Design the rear cover for the roll motor on a drone's camera arm. Behind the motor's housing five cables turn round in a loop, and at present they'd be out in the weather.

Datum is the centre of the housing's flat rear face, 36 mm in diameter, axis level. Four cables arrive through a groove 7 mm wide in the housing's top, from 13 mm above the axis outward; the fifth comes out of a small hole 10.5 mm above it. All go back in through an 8 mm hole at the centre. The loop stands up to 7.1 mm off the face. Four holes for M2 screws lie on a 25 mm circle, at 45° to the vertical. Through them the same screws must hold the motor: 2.5 mm of housing, then 3 mm of its thread. Water that gets in must get out. One per aircraft, 120 a year.

Nothing loads this cap except its own screws, and brass sleeves take their load, so it is a thin shell of PA12, printed from powder and painted.

It starts at the housing's 36 mm diameter and tapers to 29 mm over a height of 10 mm. Walls and end are about 1 mm thick, which leaves 9 mm inside for a loop that needs 7.1.

Four 6.2 mm pillars hold a brass sleeve for each screw: 3 mm outside, 2.2 mm bore, 2.5 mm long, glued into a 3.1 mm hole, flush with the pillar's foot. With the housing's 2.5 mm and 3 mm of thread, that makes a standard M2 x 8, and one set of screws holds both cap and motor. Without sleeves the nylon would be part of the clamp, and the motor would work loose. Even 0.15 N m pulls an M2 screw to about 375 N. In a plain 2.4 mm hole that is 55 MPa on the 6.8 mm² under its head, and PA12 yields at about 45 MPa and creeps well below that. The sleeve's 3.3 mm² takes it at 115 MPa, and half-hard brass yields above 200 MPa.

A 4.2 mm counterbore sinks each head and leaves 2.2 mm of nylon, 0.3 mm short of the sleeve's end, so a print 0.2 mm too thick still leaves the head on brass. The glue holds the cap to its sleeves. If it lets go, the 3.8 mm heads still keep the cap on, with 0.3 mm of play. The pillars stand at the diagonals, so the way from the groove at the top to the centre hole stays open.

A notch in the rim, 2 mm wide and 1 mm high, sits at the lowest point and drains the cap.

The part in build123d (millimetres):

```python
"""Roll cap. Covers the cables' loop behind the roll motor.
The origin is the centre of the housing's rear face; z runs out from that face, and x points down."""

from math import cos, radians, sin
from build123d import *

CARRIER_PCD = 25
ROLL_R = 18


def outline(points, plane=Plane.XY, radius=0):
    """A closed polygon on a plane, its corners rounded if asked."""
    with BuildSketch(plane) as sketch:
        with BuildLine():
            Polyline(*points, close=True)
        make_face()
        if radius:
            fillet(sketch.vertices(), radius)
    return sketch.sketch


def half_section(outside, inside=None):
    """The half section of a turned piece, to be revolved about z."""
    inside = inside or [(0, outside[0][1]), (0, outside[-1][1])]
    return outline([*outside, *inside[::-1]], Plane.XZ)


def turned(outside, inside=None):
    with BuildPart() as piece:
        revolve(half_section(outside, inside), Axis.Z)
    return piece.part


def block(x0, x1, y0, y1, z0, z1):
    return Solid.make_box(x1 - x0, y1 - y0, z1 - z0, Plane((x0, y0, z0)))


def rod(d, start, way, length):
    return Solid.make_cylinder(d / 2, length, Plane(start, z_dir=way))


def circle_of(diameter, count=4, start=45):
    return [(diameter / 2 * cos(radians(start + 360 * k / count)), diameter / 2 * sin(radians(start + 360 * k / count))) for k in range(count)]


UP = (0, 0, 1)

with BuildPart() as cap:
    revolve(half_section([(ROLL_R, 0), (ROLL_R, 1.5), (17, 7), (14.5, 10)], [(17, 0), (17, 1.4), (16, 6.6), (14, 9), (0, 9), (0, 10)]), Axis.Z)
    for x, y in circle_of(CARRIER_PCD):
        add(rod(6.2, (x, y, 0), UP, 10) & turned([(17.5, 0), (16.5, 7), (14.2, 9.5)]))
        add(rod(3.1, (x, y, 0), UP, 10), mode=Mode.SUBTRACT)  # for a brass sleeve 3 x 2.2, 2.5 long, that carries the clamping force
        add(rod(4.2, (x, y, 2.2), UP, 9), mode=Mode.SUBTRACT)  # stops below the sleeve's end, so that the head bears on brass
    add(block(16, ROLL_R, -1, 1, 0, 1), mode=Mode.SUBTRACT)  # drain at its lowest point

result = cap.part
```
